Closes a hand sprayer's tank, carries its pump and valves, and is the hand grip. Datum: tank axis, skirt's rim; sizes in mm.
- Tank: lip at 38.5 up; neck 77 outside, 71 inside; thread 83 over crests, pitch 5; O-ring 64 x 3.5.
- Pump, 2.5 behind the axis: cylinder spigot 30 with 1.5 ring, flange at 4 up; rod 16; piston, 20 across, stops at 23.5.
- Spray valve, level, 47 up: stem 5 with 2 mm ring; nozzle shank 13.2, then 10 with 1.5 ring; its collar 52 forward.
- Lever: round feet, radius 2.5, 23 overall, 14.5 forward, 26 up; stop after 5 degrees.
- Dip tube: 6 across, 28 forward, end at 38.5.
- Relief stem: 31.5 left; 9.2 flange lands at 44.6, ring 4 x 1.5.
- Cover: radius 47.8, at 59; two prongs, 1.9 thick and 15.9 over both, reach down to 42.5, 44 forward, and lock the nozzle.
- Thread-forming screws, 2.9 x 13: four for the cover, 29.5 fore and aft and 17.5 to each side; two for the cylinder, 20 to each side.
- 3 bar, 1190 N upward; 150 N from pumping.
- Wet, mild chemicals; 200,000 yearly.

So many axes must stay true to each other that I mould them as one piece, in PP, with side slides for the grip and the valve bore. A 3 mm deck parts the tank's air from the dry room above, and radial ribs stiffen it.

The tank's ring lies on a plug, in a groove 65.2 mm across, so the 71 mm neck squeezes it 17% whatever the deck lifts. Eight lugs inside an 84 mm collar carry the 1190 N. The mould forms their tops through windows in the deck, which lie outside the ring and cannot leak.

A well in the middle holds the rod guide, and its underside the cylinder's socket. Water that runs in drains through a 3 mm hole into the pump. The lever's feet drop into open cradles of 2.65 mm radius.

The grip is hollow with 2.4 mm walls, and a rib ties it to the deck, since the hand pulls well behind the tank's axis.

The model, in FreeCAD:

```python
"""Head."""

import FreeCAD as App
import Part
from FreeCAD import Vector
from math import cos, radians, sin, tan

DRAFT = 1
SLOPE = tan(radians(DRAFT))
LONG_SLOPE = tan(radians(0.8))  # draft of grip and lever
PLAY, FILLET = 0.3, 1  # between mouldings that move; in inside corners
BEAD = 0.1  # height of the barbs and beads that strip from the mould
NECK_R = 38.5
NECK_BORE = 71
NECK_PITCH, THREAD_Z = 5, 22  # the tank's two turns of buttress thread, which the lugs follow; their height over the skirt's rim at +X
SEAL_GAP = 2.9
WALL = 2.4
SKIRT_R, SEAM_R, SEAM_Z = 53, 48, 59
DECK_Z, DECK_T = 38.5, 3  # pressure deck
PLUG_R, PLUG_Z, SEAL_Z, SEAL_GROOVE, SEAL_BEAD = 30.4, 29, 35.5, 4.4, 0.2  # the plug that carries the tank's ring
COLLAR_R, COLLAR_WALL, COLLAR_Z = 42, 3, 11  # it reaches below the thread and guides the neck in
LUGS, LUG_RAMPS = 8, (6, 1)  # one turn of thread in lugs, each formed through a window in the deck
LUG = [(42.8, -4.6), (39, -2.75), (39, -1.1), (42.8, -0.45)]
BRIDGE_ARC, BARREL_ARC = 11, 30  # the deck between two windows, and under the valve
RIB_T, RIB_Z, SPINE_Z = 2.4, 58, 67  # a rib on each bridge; the rear one runs on into the grip
PUMP_X = 2.5
WELL_R, WELL_Z, WELL_TOP, GUIDE_Z, DRAIN_D = 21.5, 20.5, 53, 42, 3  # well and rod guide
SOCKET_D, SOCKET_Z, ROOF_SLOPE = 37, 4, tan(radians(31))  # cylinder socket under a conical roof
POST_X, POST_Y, POST_D, POST_SPIGOT = 29.5, 17.5, 6.6, 1
PILOT_D = 2.35
PILOT_END_D = 2
PILOT_Z = 42
NOZZLE_X, NOZZLE_Z, BOSS_D = -52, 47, 20
BARREL_R, CHAMBER_L = 8.2, 26  # valve chamber
KEY_X = -43.9
KEY_T = 2
KEY_W = 3.6
DIP_X, DIP_PORT = -28, 2.4
GRIP_HALF, GRIP_TOP, GRIP_ROUND = 14.3, 70, 12
GRIP_FRONT, GRIP_RAKE, GRIP_BACK, ARM_Z = 78, tan(radians(2.5)), 117, 39
GRIP_END = [(70, -50.5), (125, -65.5)]
GRIP_SHOULDER = [(90, 68.5), (118.5, 46)]
ROOT_X, TAB_X, TAB_ROUND, BLEND, CROOK_R = 39, 54, 2.5, 7, 9
SILL_Z, STOP_X, BACK_WALL_Z = 49, 77, 28
RIDGES, RIDGE_Z, RIDGE_PITCH, RIDGE_TILT = 3, 11, 22.5, 4
PAD_X, PAD_Z, PAD_W, PAD_H = 92.5, 46, 18, 12
ROD_D = 16
SPIGOT_D = 30
EAR_Y = 20
PIVOT_X, PIVOT_Z, FOOT_R = -14.5, 26, 2.5
LEVER_H = 53
LEVER_HALF = 10.8
LEVER_WALL = 2.2
LEVER_SWING = 5
LEVER_EDGE_Z = 33
GLAND_L = 2.3
STATIC_GAP = 1.2
STEM_GLAND_L = 3.3
STEM_GAP = 1.7
LEAD_L, LEAD_W = 1.2, 0.45  # a 20 degree lead-in at each mouth
SEAT_BORE = 5.6
SEAT_DEPTH = 1.4
STEM_D = 5
SHANK_D = 13.2
SHANK_FLAT = 4.3
SHANK_END_D = 10
RELIEF_Y = -31.5
RELIEF_Z = 44.6
RELIEF_PORT = 3.4
RELIEF_PORT_Y = -29.2
TOWER_D = 13.8
VENT_D = 10.4
TUBE_D = 6
TUBE_GRIP = 0.1
SEAL_ROOT_R = NECK_BORE / 2 - SEAL_GAP
DECK_TOP = DECK_Z + DECK_T
KEY_L = KEY_X + KEY_T / 2 - NOZZLE_X
SHANK_GLAND = KEY_L + LEAD_L + 0.2
STOP_Z = PIVOT_Z + LEVER_EDGE_Z / cos(radians(LEVER_SWING)) - (STOP_X - PIVOT_X) * tan(radians(LEVER_SWING))
POSTS = [(x, y) for x in (-POST_X, POST_X) for y in (-POST_Y, POST_Y)]
BARREL = App.Placement(Vector(NOZZLE_X, 0, NOZZLE_Z), App.Rotation(Vector(1, 0, 1), 180))  # turns a height to run along +X
EARS = [(0, -EAR_Y), (0, EAR_Y)]
RIB_ANGLES = [k * 360 / LUGS for k in range(1 - LUGS // 2, LUGS // 2)]
BRIDGES = [(-180, BARREL_ARC), *((angle, BRIDGE_ARC) for angle in RIB_ANGLES), (180, BARREL_ARC)]
WINDOWS = [(a + a_arc / 2, b - b_arc / 2) for (a, a_arc), (b, b_arc) in zip(BRIDGES, BRIDGES[1:])]
ORIGIN, Y_AXIS, Z_AXIS = Vector(0, 0, 0), Vector(0, 1, 0), Vector(0, 0, 1)


def outline(*corners):
    """A face in the XZ plane of (x, z) or (x, z, fillet) corners."""
    points = [Vector(x, 0, z) for x, z, *_ in corners]
    path = []
    for k, (point, corner) in enumerate(zip(points, corners)):
        if len(corner) == 2:
            path.append([point])
            continue
        radius = corner[2]
        back = (points[k - 1] - point).normalize()
        ahead = (points[(k + 1) % len(points)] - point).normalize()
        half = back.getAngle(ahead) / 2
        reach = radius / tan(half)
        middle = point + (back + ahead).normalize() * (radius / sin(half) - radius)
        path.append([point + back * reach, middle, point + ahead * reach])
    edges = []
    for here, there in zip(path, path[1:] + path[:1]):
        if len(here) == 3:
            edges.append(Part.Arc(*here).toShape())
        edges.append(Part.LineSegment(here[-1], there[0]).toShape())
    return Part.Face(Part.Wire(edges))


def arched(corners, crown):
    """A face whose last and first corners are joined by an arc through the crown."""
    arc = Part.Arc(corners[-1], crown, corners[0]).toShape()
    return Part.Face(Part.Wire([*Part.makePolygon(corners).Edges, arc]))


def turned(*corners, arc=360):
    """A half section of (radius, height) or (radius, height, fillet) corners, revolved about the Z axis."""
    return outline(*corners).revolve(ORIGIN, Z_AXIS, arc)


def peg(d, end, root, rounded=None):
    """A boss or a cored hole, d across at its end, that widens by the draft toward its root."""
    rim = (d / 2, end, rounded) if rounded else (d / 2, end)
    return turned((0, end), rim, (d / 2 + abs(root - end) * SLOPE, root), (0, root))


def pilot(end, mouth):
    """The cored hole for a thread-forming screw."""
    return turned((0, end), (PILOT_END_D / 2, end), (PILOT_D / 2, mouth), (0, mouth))


def slab(plane, *corners, width=300):
    """An outline on the XZ or YZ plane, extruded evenly to both sides."""
    if plane == "XZ":
        points = [Vector(u, -width / 2, v) for u, v in corners]
        along = Vector(0, width, 0)
    else:
        points = [Vector(-width / 2, u, v) for u, v in corners]
        along = Vector(width, 0, 0)
    return Part.Face(Part.makePolygon(points + points[:1])).extrude(along)


def both_sides(*corners):
    """An outline from its right half."""
    return [*corners, *((-u, v) for u, v in reversed(corners) if u)]


def block(length, width, height):
    """A block on the XY plane that narrows upward by the draft."""
    inset = height * SLOPE
    return slab("XZ", *both_sides((length / 2, 0), (length / 2 - inset, height))).common(
        slab("YZ", *both_sides((width / 2, 0), (width / 2 - inset, height)))
    )


def rectangle(center, u, v):
    """A rectangular wire from its center and two half sides."""
    return Part.makePolygon([center + u + v, center - u + v, center - u - v, center + u - v, center + u + v])


def thread(section, pitch, z, start, end, ramps, point=0.2):
    """A helix between two angles, z high at +X. Over the ramps its ends thin to a point, which parts from what it meets."""
    root, middle = section[0][0], (section[1][1] + section[2][1]) / 2

    def profile(angle):
        full = min(1, (angle - start) / ramps[0], (end - angle) / ramps[1])
        corners = [
            Vector(root + (r - root) * (0.75 + 0.25 * full), 0, middle + (h - middle) * (point + (1 - point) * full))
            for r, h in section
        ]
        wire = Part.makePolygon(corners + corners[:1])
        wire.Placement = App.Placement(Vector(0, 0, z + pitch * angle / 360), App.Rotation(Z_AXIS, angle))
        return wire

    first, last = start + ramps[0], end - ramps[1]
    count = int((last - first) // 180) + 1
    joints = [start, *(first + (last - first) * k / count for k in range(count + 1)), end]
    steps = [max(4, int(b - a) // 10) for a, b in zip(joints, joints[1:])]
    return [
        Part.makeLoft([profile(a + (b - a) * k / n) for k in range(n + 1)], True, False, False, 8)
        for a, b, n in zip(joints, joints[1:], steps)
    ]


def grip_half(z):
    return GRIP_HALF - (GRIP_TOP - z) * LONG_SLOPE


def grip_front(z):
    return GRIP_FRONT + (ARM_Z - z) * GRIP_RAKE


def grip_body(inset=0):
    """Arm and grip, overlong at their three ends, or the room inside a wall."""
    root, top, end = ROOT_X, 85, -75
    back = [(GRIP_BACK - inset - (BACK_WALL_Z - z) * LONG_SLOPE * inset / WALL, z) for z in (end, top)]
    crook = (grip_front(ARM_Z + inset) + inset, ARM_Z + inset, CROOK_R + inset)
    side = outline((root, top), (root, ARM_Z + inset), crook, (grip_front(end) + inset, end), *back)
    body = side.translated(Vector(0, -2 * GRIP_HALF, 0)).extrude(Vector(0, 4 * GRIP_HALF, 0))
    body = body.common(slab("YZ", *both_sides(*((grip_half(z) - inset, z) for z in (end - 1, top + 1)))))
    edges = []
    for edge in body.Edges:
        center = edge.CenterOfMass
        if abs(center.y) > 1 and end + 1 < center.z < top - 1 and center.x > root + 1:
            edges.append(edge)
    return body.makeFillet(GRIP_ROUND - inset, edges)


def above_head():
    """All that lies over the head's rim and the grip's shoulder."""
    (start_x, start_z), (end_x, end_z) = GRIP_SHOULDER
    corners = [
        Vector(x, -150, z)
        for x, z in (
            (end_x, end_z), (180, end_z), (180, 120), (-150, 120), (-150, SEAM_Z),
            (TAB_X - 0.4, SEAM_Z), (TAB_X, GRIP_TOP), (start_x, start_z),
        )
    ]
    # the shoulder's arc leaves the grip's top at a tangent
    start, chord = corners[-1], corners[0] - corners[-1]
    bisector = (start - corners[-2]).normalize() + chord / chord.Length
    crown = start + bisector * (chord.Length ** 2 / 2 / bisector.dot(chord))
    body = arched(corners, crown).extrude(Vector(0, 300, 0))
    tab = Vector(TAB_X - 0.4, 0, SEAM_Z)
    return body.makeFillet(TAB_ROUND + PLAY, [e for e in body.Edges if (e.CenterOfMass - tab).Length < 0.01])


def under_grip():
    """All that lies past the grip's slanted end."""
    return slab("XZ", *GRIP_END, *((x, -120) for x, _ in GRIP_END[::-1]))


def windows():
    """The openings in the deck over the thread lugs, with round corners."""
    shapes = []
    for start, end in WINDOWS:
        z = THREAD_Z + NECK_PITCH * (start + 3) / 360 + (LUG[1][1] + LUG[2][1]) / 2
        section = (NECK_R + 0.45, z), (COLLAR_R + 0.25, z), (COLLAR_R + 0.5, DECK_TOP + 1), (NECK_R + 0.2, DECK_TOP + 1)
        window = turned(*section, arc=end - start).rotated(ORIGIN, Z_AXIS, start)
        shapes.append(window.makeFillet(FILLET, [e for e in window.Edges if e.BoundBox.ZLength > DECK_T]))
    return shapes


def gland(r, mouth, end):
    """The half section of an O-ring's bore, with its lead-in."""
    return [(r + LEAD_W, mouth), (r, mouth + LEAD_L), (r, end)]


def valve_bore():
    """It steps down from the nozzle body's shank to its ring, the valve chamber and the stem's ring."""
    r, shank, stem, step = SHANK_END_D / 2, SHANK_D / 2, (STEM_D + PLAY) / 2, SHANK_GLAND + GLAND_L
    bore = turned(
        (0, 0), (shank + LEAD_W, 0), (shank + 0.15, 0.6),
        *gland(r + STATIC_GAP, KEY_L, step), (r + 0.15, step), (r, CHAMBER_L),
        *gland(STEM_D / 2 + STEM_GAP, CHAMBER_L, CHAMBER_L + STEM_GLAND_L), (stem, CHAMBER_L + STEM_GLAND_L),
        (stem, CHAMBER_L + 7), (0, CHAMBER_L + 7),
    )
    bore.Placement = BARREL
    return bore


def lever_half(z):
    return LEVER_HALF + (LEVER_H - z) * LONG_SLOPE


lean = (SKIRT_R - SEAM_R) / SEAM_Z

# the grip's inside, with the sill at its root and the lever's stop
hollow = (
    grip_body(WALL)
    .cut(peg(2 * SEAM_R, SILL_Z, 0))
    .cut(slab("XZ", (STOP_X - WALL - 0.5, 0), (STOP_X + 0.9, 0), (STOP_X, STOP_Z), (STOP_X - WALL + 0.4, STOP_Z)))
)

# skirt, grip and nozzle boss
head = turned((0, 0), (SKIRT_R, 0), (SKIRT_R - 90 * lean, 90), (0, 90)).fuse(grip_body()).cut(above_head())
edges = [
    e for e in head.Edges
    if ROOT_X < e.CenterOfMass.x < SEAM_R + 3 and ARM_Z - 1 < e.CenterOfMass.z < SEAM_Z - 0.5
]
head = head.makeFillet(BLEND, edges)
boss = peg(BOSS_D, 0, 10)
boss.Placement = BARREL
head = head.fuse(boss)
edges = [
    e for e in head.Edges
    if NOZZLE_X + 1 < e.CenterOfMass.x < 5 - SEAM_R and not isinstance(e.Curve, Part.Line)
]
head = head.makeFillet(1.5, edges)
head = head.cut(under_grip())

# finger ridges and side pads
for z in (RIDGE_Z - k * RIDGE_PITCH for k in range(RIDGES)):
    r = grip_half(z)
    ridge = turned((0, -2), (r - 1, -2), (r + 0.9, -0.4), (r + 0.9, 0.2), (r + 0.2, 3), (r - 1.4, 12), (0, 12))
    head = head.fuse(ridge.rotated(ORIGIN, Y_AXIS, RIDGE_TILT).translated(Vector(grip_front(z) + r - 0.4, 0, z)))
for side in (-1, 1):
    outer = Vector(PAD_X, side * (GRIP_HALF + 0.8), PAD_Z)
    inner = outer - Vector(0, side * 4.8, 0)
    pad = Part.makeLoft(
        [
            rectangle(outer, Vector(PAD_W / 2, 0, 0), Vector(0, 0, PAD_H / 2)),
            rectangle(inner, Vector(PAD_W / 2 + 2, 0, 0), Vector(0, 0, PAD_H / 2 + 2)),
        ],
        True,
        True,
    )
    head = head.fuse(pad)
head = head.cut(hollow)

# the deck parts the tank's side from the room under the cover
inside = SKIRT_R - WALL
head = head.cut(
    turned((0, -1), (inside + 1.4, -1), (inside + 1.3, 0), (inside - 4 * lean, 4),
           (inside - DECK_Z * lean, DECK_Z, FILLET), (0, DECK_Z))
).cut(peg(2 * (SEAM_R - WALL), DECK_TOP, SEAM_Z + 1, rounded=FILLET))

# the collar's lugs draw the tank's lip up to the deck; the plug's ring seals inside the neck, whatever they give
r, bead = COLLAR_R + COLLAR_WALL, SEAL_Z - SEAL_GROOVE
head = head.fuse(
    turned((COLLAR_R + 0.3, COLLAR_Z + 2), (COLLAR_R + 1.3, COLLAR_Z), (r, COLLAR_Z), (r + 0.3, DECK_Z, 0.8), (r + 1.2, DECK_Z),
           (r + 1.2, DECK_Z + 1), (NECK_R, DECK_Z + 1), (NECK_R, DECK_Z), (NECK_R + 2, DECK_Z, 1.8), (COLLAR_R, DECK_Z - 6, 5))
)
r, shoulder = SEAL_ROOT_R, NECK_BORE / 2 - PLAY
head = head.fuse(
    turned((PLUG_R, DECK_Z), (PLUG_R + 0.1, PLUG_Z), (r - 0.4, PLUG_Z), (r + SEAL_BEAD, bead - 0.6), (r + SEAL_BEAD, bead - 0.1), (r, bead),
           (r, SEAL_Z, 0.8), (shoulder - 0.3, SEAL_Z), (shoulder, SEAL_Z + 0.8), (shoulder, DECK_Z))
)
for window in windows():
    head = head.cut(window)
lugs = [part for start, end in WINDOWS for part in thread(LUG, NECK_PITCH, THREAD_Z, start + 0.5, end - 0.5, LUG_RAMPS)]
head = head.fuse(lugs)

# ribs between the windows, screw posts, valve barrel and relief tower
rib = slab("YZ", *both_sides((RIB_T / 2, DECK_TOP), (RIB_T / 2 - 0.25, RIB_Z)), width=SEAM_R - WELL_R - WALL / 2)
rib = rib.translated(Vector((SEAM_R + WELL_R) / 2 - WALL / 4, 0, 0))
for angle in RIB_ANGLES:
    head = head.fuse(rib.rotated(ORIGIN, Z_AXIS, angle))
# the spine ties the grip to the deck
spine = slab(
    "XZ", (WELL_R, ARM_Z + 1), (STOP_X - 1, ARM_Z + 1), (STOP_X - 1, STOP_Z),
    (TAB_X + 4, SPINE_Z), (ROOT_X + 2, SPINE_Z), (WELL_R, WELL_TOP),
).common(slab("YZ", *both_sides((RIB_T / 2 + 0.3, ARM_Z), (RIB_T / 2, SPINE_Z))))
head = head.fuse(spine)
for x, y in POSTS:
    head = head.fuse(peg(POST_D, SEAM_Z + POST_SPIGOT, DECK_TOP).translated(Vector(x, y, 0)))
    head = head.cut(pilot(PILOT_Z, SEAM_Z + POST_SPIGOT).translated(Vector(x, y, 0)))
x = 2 - SEAM_R
barrel = arched(
    [
        Vector(x, -BARREL_R, NOZZLE_Z),
        Vector(x, -BARREL_R - 0.2, DECK_TOP - 1),
        Vector(x, BARREL_R + 0.2, DECK_TOP - 1),
        Vector(x, BARREL_R, NOZZLE_Z),
    ],
    Vector(x, 0, NOZZLE_Z + BARREL_R),
).extrude(Vector(SEAM_R - WELL_R, 0, 0))
key_block = block(KEY_T + 3.8, BOSS_D + 1, RIB_Z - DECK_TOP).translated(Vector(KEY_X + 0.3, 0, DECK_TOP))
head = head.fuse(barrel).fuse(key_block)
head = head.fuse(peg(TOWER_D, RIB_Z, DECK_TOP).translated(Vector(0, RELIEF_Y, 0)))

# the well carries the rod guide, the lever's trough, and the sockets of cylinder and dip tube
floor = WELL_Z + DECK_T
head = head.fuse(
    turned((0, WELL_Z), (WELL_R + WALL, WELL_Z), (WELL_R + WALL + 0.4, DECK_Z + 1), (WELL_R + WALL + 0.1, WELL_TOP), (0, WELL_TOP))
)
dip_socket = slab("YZ", *both_sides((TUBE_D / 2 + 1.5, PLUG_Z), (TUBE_D / 2 + 1.7, DECK_Z)), width=PLUG_R - WELL_R)
head = head.fuse(dip_socket.translated(Vector(-(PLUG_R + WELL_R + 2) / 2, 0, 0)))
head = head.cut(peg(2 * WELL_R, floor, SEAM_Z, rounded=FILLET))
for x, y in EARS:
    head = head.fuse(peg(POST_D, SOCKET_Z, WELL_Z).translated(Vector(x, y, 0)))

r, guide, step = SPIGOT_D / 2, ROD_D / 2 + WALL, SOCKET_Z + LEAD_L + GLAND_L
rod_guide = turned((0, floor), (r, floor), (guide + 0.3, floor + (r - guide) * ROOF_SLOPE, FILLET), (guide, GUIDE_Z), (0, GUIDE_Z))
socket = turned((0, SOCKET_Z), *gland(r + STATIC_GAP, SOCKET_Z, step), (r + 0.15, step), (r, WELL_Z), (0, WELL_Z + r * ROOF_SLOPE))
pump = Vector(PUMP_X, 0, 0)
head = (
    head.fuse(rod_guide.translated(pump))
    .cut(peg(ROD_D + PLAY, floor, GUIDE_Z).translated(pump))
    .fuse(peg(SOCKET_D, SOCKET_Z, WELL_Z).translated(pump))
    .cut(socket.translated(pump))
    # the well drains through the pump into the tank
    .cut(peg(DRAIN_D, WELL_Z, floor + DRAIN_D).translated(Vector(PUMP_X + r - DRAIN_D / 2 - 0.2, 0, 0)))
)
for x, y in EARS:
    head = head.cut(pilot(WELL_Z + 0.5, SOCKET_Z).translated(Vector(x, y, 0)))

for side in (-1, 1):
    foot = block(2 * FOOT_R + 4.6, LEVER_WALL + 2, FOOT_R + 1.8)
    head = head.fuse(foot.translated(Vector(PIVOT_X - 0.4, side * (lever_half(0) - 0.6), floor)))
r = FOOT_R + PLAY / 2
y = lever_half(0) + PLAY
pivot = arched(
    [
        Vector(PIVOT_X + r, -y, PIVOT_Z),
        Vector(PIVOT_X + r + 1.6, -y, PIVOT_Z + 4),
        Vector(PIVOT_X - r - 0.1, -y, PIVOT_Z + 4),
        Vector(PIVOT_X - r, -y, PIVOT_Z),
    ],
    Vector(PIVOT_X, -y, PIVOT_Z - r),
).extrude(Vector(0, 2 * y, 0))
head = head.cut(pivot)

# valve chamber with the slot for the cover's prongs, dip tube socket and relief bore
head = head.cut(valve_bore())
slot_w, flare = 2 * (SHANK_FLAT + KEY_W + PLAY), (SEAM_Z - DECK_TOP) * tan(radians(0.7))
slot = Part.makeLoft(
    [
        rectangle(Vector(KEY_X, 0, DECK_TOP), Vector(KEY_T / 2, 0, 0), Vector(0, slot_w / 2, 0)),
        rectangle(Vector(KEY_X, 0, SEAM_Z), Vector(KEY_T / 2 + flare, 0, 0), Vector(0, slot_w / 2 + flare, 0)),
    ],
    True,
    True,
)
head = head.cut(slot)
r = (TUBE_D - TUBE_GRIP) / 2
dip_bore = turned((0, PLUG_Z), (r + 0.3, PLUG_Z), (r - BEAD, PLUG_Z + 3.8), (r, PLUG_Z + 4), (r, DECK_Z), (0, DECK_Z))
head = head.cut(dip_bore.translated(Vector(DIP_X, 0, 0)))
head = head.cut(peg(DIP_PORT, NOZZLE_Z - 3, DECK_Z).translated(Vector(DIP_X, 0, 0)))
head = head.cut(peg(RELIEF_PORT, DECK_Z + DECK_T / 2, PLUG_Z).translated(Vector(0, RELIEF_PORT_Y, 0)))
bore, vent = SEAT_BORE / 2, VENT_D / 2
relief = turned((0, DECK_Z + DECK_T / 2), (bore - 0.1, DECK_Z + DECK_T / 2), (bore, RELIEF_Z - SEAT_DEPTH), (bore + SEAT_DEPTH, RELIEF_Z),
                (vent, RELIEF_Z), (vent + 0.2, RIB_Z), (0, RIB_Z))
head = head.cut(relief.translated(Vector(0, RELIEF_Y, 0)))

result = head.removeSplitter()
Part.show(result)
```
